The robot's water tank needs an open vent that works at every slope from level to upright, nose up, and still keeps 9 litres in.

Heights are from the glass, y is forward. Inside, the tank reaches from z = 121.5 to 242.5 and from y = −444.5 to −169.5, and holds 10.4 litres. The vent enters through its floor at x = 30, y = −199, in a rubber grommet of bore 15. Below, in the same line, is the robot's floor: aluminium 5052, z = 22 to 26, coated after welding. Air must leave under that floor, but nothing may hang lower than z = 15.

A pump blows up to 55 l/min of air into the tank, and all of it goes out here. The water holds a mild cleaning agent. 200 a year.

A valve could stick or leak, so I use an open standpipe whose mouth stays in the tank's air. It is a plain tube, 16 × 1.5, of 6063-T6, sawn to 208, chamfered at its upper end, welded into the robot's floor and coated with it.

The mouth is at z = 227. Level, the water below it is 105.5 deep out of 121, or 105.5 / 121 × 10.4 = 9.1 litres. Upright, the mouth's lower edge lies 239 above the tank's rear wall out of 275, which again keeps about 9 litres. Anything more runs out, so it also limits filling. Above the mouth 15.5 remains to the tank's ceiling for the air.

A diameter of 16 stretches the 15 grommet enough to seal. But a square sawn end would be 1 wider than the bore, and its edge could cut the rubber as the tank is lowered over it. So the upper end has an outer chamfer of 1 × 45°, free of burrs: at 14 it enters the bore of 15, and 0.5 of the wall is left at the tip. Through the bore of 13, 55 l/min flows at 0.00092 / 0.000133 = 7 m/s, which builds hardly any pressure. The foot ends at z = 19, 3 below the floor, so drips fall clear of its underside.

CAD program (build123d, mm):

```python
"""Breather. An open standpipe: its mouth lies in the tank's air at every slope from level to upright, and it lets air, and water beyond 9 l, out under the floor.
Drawn about its own axis, with z = 0 at its foot, which sits 19 above the glass."""

from build123d import *

FLOOR_Z = 22
BREATHER, BREATHER_Z = (16, 1.5), (FLOOR_Z - 3, 227)  # diameter and wall of the standpipe, and its two ends
BREATHER_CHAMFER = 1  # on the upper end's outer edge, free of burrs: it enters the tank's grommet of bore 15 without cutting it


def boss(d, z0, z1, points=((0, 0),), plane=Plane.XY, mode=Mode.ADD):
    """Feature: round bosses from z0 to z1."""
    with Locations([plane * Pos(x, y, (z0 + z1) / 2) for x, y in points]):
        Cylinder(d / 2, z1 - z0, mode=mode)


def holes(d, z0, z1, points=((0, 0),), plane=Plane.XY):
    boss(d, z0, z1, points, plane, Mode.SUBTRACT)


def ring(outside, inside, length):
    with BuildPart() as part:
        boss(outside, 0, length)
        holes(inside, 0, length)
    return part.part


d, wall = BREATHER

with BuildPart() as breather:
    add(ring(d, d - 2 * wall, BREATHER_Z[1] - BREATHER_Z[0]))
    chamfer(breather.edges().group_by(Axis.Z)[-1].sort_by(SortBy.RADIUS)[-1], BREATHER_CHAMFER)

result = breather.part
```
